- Joins a handwheel to the yoke of a tilting mixer drum and is one of the yoke's two pivots.
- Positions along its axis, from the machine's middle: yoke's arm head, bore 30.3 mm, from 350 to 394 mm; fixed bearing sleeve, bore 30.3 mm, from 395 to 459 mm; lock disc, bore 30.4 mm, from 460 to 468 mm; four 20 mm square spokes at right angles, centred at 510 mm, whose inner ends stop 10 mm from the axis.
- The yoke hangs between its posts before this part goes in from outside, together with disc and wheel.
- Torque between disc and arm head: 280 N m. The disc also pushes sideways with 4,300 N. Half the weight of yoke, drum and batch, about 1,600 N, hangs on this pivot through the arm head.
- It turns by hand, in grease, outdoors.
- Yearly need: 1,500.

Disc and spokes can be welded on beforehand, but the arm head must be joined after the shaft has passed through the sleeve. So one end is a weldable boss and the other a plain journal with a cross pin.

The shaft is turned from S355 bar. The 30 mm journal is 118 mm long, from the disc's outer face to the end of the arm head, and its 1.5 mm chamfer helps it in. The disc sits against the shoulder of a 42 mm boss, 32 mm long, which reaches to the spokes. A 20 mm spigot beyond it fills the space between their ends and centres them.

A 10 mm cross hole lies 96 mm from the shoulder, in the middle of the arm head. There 280 N m gives about 74 MPa of shear in the reduced section. At the sleeve's middle the disc's push bends the journal with 4,300 N × 37 mm = 159 N m, or 60 MPa. The weight bends it at right angles to that, with 1,600 N × 55 mm = 88 N m in the arm head. Should both act in full at the cross hole, their 182 N m would give about 158 MPa there, or 203 MPa together with the shear, against a yield of 335 MPa. The journal is masked when the boss is painted.

CAD program (OpenSCAD, mm):

```openscad
// Handwheel shaft. z = 0 is the boss's shoulder, 468 mm from the machine's middle, and z runs towards that middle.

$fn = 96;

SQUARE = 20;
PIPE_D = 42;
THICK = 8;
HEAD_X = 350;
HEAD_L = 44;
SLEEVE_L = 64;
END_PLAY = 1;
ARM_X = 372;
PIVOT_D = 30;
CROSS_PIN_D = 10;
SLEEVE_X = HEAD_X + HEAD_L + END_PLAY;
DISC_X = SLEEVE_X + SLEEVE_L + END_PLAY;
BOSS_X = DISC_X + THICK;
HANDWHEEL_X = 510;
BOSS_L = HANDWHEEL_X - SQUARE / 2 - BOSS_X;

// A solid of revolution from its corners [radius, z].
module turned(profile) {
    rotate_extrude() polygon(profile);
}

module cross_drilled(d, heights) {
    difference() {
        children();
        for (z = heights)
            translate([0, 0, z])
                rotate([0, 90, 0])
                    cylinder(d = d, h = 2 * PIPE_D, center = true);
    }
}

// A journal that ends in the arm head, under a shoulder at the distance reach from the middle of the yoke.
module pivot(reach, head) {
    r = PIVOT_D / 2;
    tip = reach - HEAD_X;
    cross_drilled(CROSS_PIN_D, [reach - ARM_X])
        turned(concat(head, [
            [PIPE_D / 2, 0],
            [r, 0],
            [r, tip - 1.5],
            [r - 1.5, tip],
            [0, tip]
        ]));
}

spigot = SQUARE / 2;
end = -BOSS_L - SQUARE;

pivot(BOSS_X, [[0, end], [spigot, end], [spigot, -BOSS_L], [PIPE_D / 2, -BOSS_L]]);
```
